An LED strip has to sit inside the slot of an aluminium rail, out of harm's way, and shine outward. Your part holds it there.

The slot, measured from the rail's face: mouth 6.2 mm wide through lips 1.6 mm thick, then 11 mm wide down to 3.5 mm depth, narrowing below that. The rail's end is open during assembly. Nothing may stand proud of the face, since totes and guides pass close by.

The strip is 84 x 6 mm and 0.5 mm thick, with eight lamps of 4.4 x 3.6 mm standing 2.5 mm high, at 3, 14, 22 and 33 mm either side of its middle. It is bonded to the holder, and the holder to the rail. No load beyond vibration. 200 a year.

The holder is a small T-section, 84 mm long like the strip, which slides in from the rail's end. Its foot, 9.2 mm wide, sits behind the lips and can't fall out through the 6.2 mm mouth. Its neck is 5.8 mm wide, so it runs freely, and it ends 0.6 mm below the rail's face.

The strip is bonded under the foot with its lamps pointing up through eight windows of 4.8 x 4.0 mm, 0.2 mm clear all round. The foot's underside lies 3.0 mm deep, so the lamps' tops come to 0.5 mm below the face and stay protected. The strip's back then reaches 3.5 mm, where the slot is still at full width.

Beside each window the neck is only 0.9 mm thick. Sintered PA12 can be made that thin and is tough enough to be pushed along the slot. I leave it white, so that it reflects stray light outward.

The model, in CadQuery:

```python
"""Light holder. Slides along the rail's slot; z = 0 is the rail's face."""

import cadquery as cq

SLOT = 6.2
LIP = 1.6
LIGHT_L = 84
LIGHT_LEDS = (3, 14, 22, 33)
LED_SIZE = (4.4, 3.6)

LED_X = [s * x for x in LIGHT_LEDS for s in (1, -1)]

holder = (
    cq.Workplane("XY", origin=(0, 0, -LIP - 1.4))
    .rect(LIGHT_L, 2 * 4.6)
    .extrude(1.4)
    .union(
        cq.Workplane("XY", origin=(0, 0, -LIP))
        .rect(LIGHT_L, SLOT - 2 * 0.2)
        .extrude(LIP - 0.6)
    )
    .faces(">Z")
    .workplane(origin=(0, 0, 0))
    .pushPoints([(x, 0) for x in LED_X])
    .rect(LED_SIZE[0] + 0.4, LED_SIZE[1] + 0.4)
    .cutThruAll()
)

result = holder
```
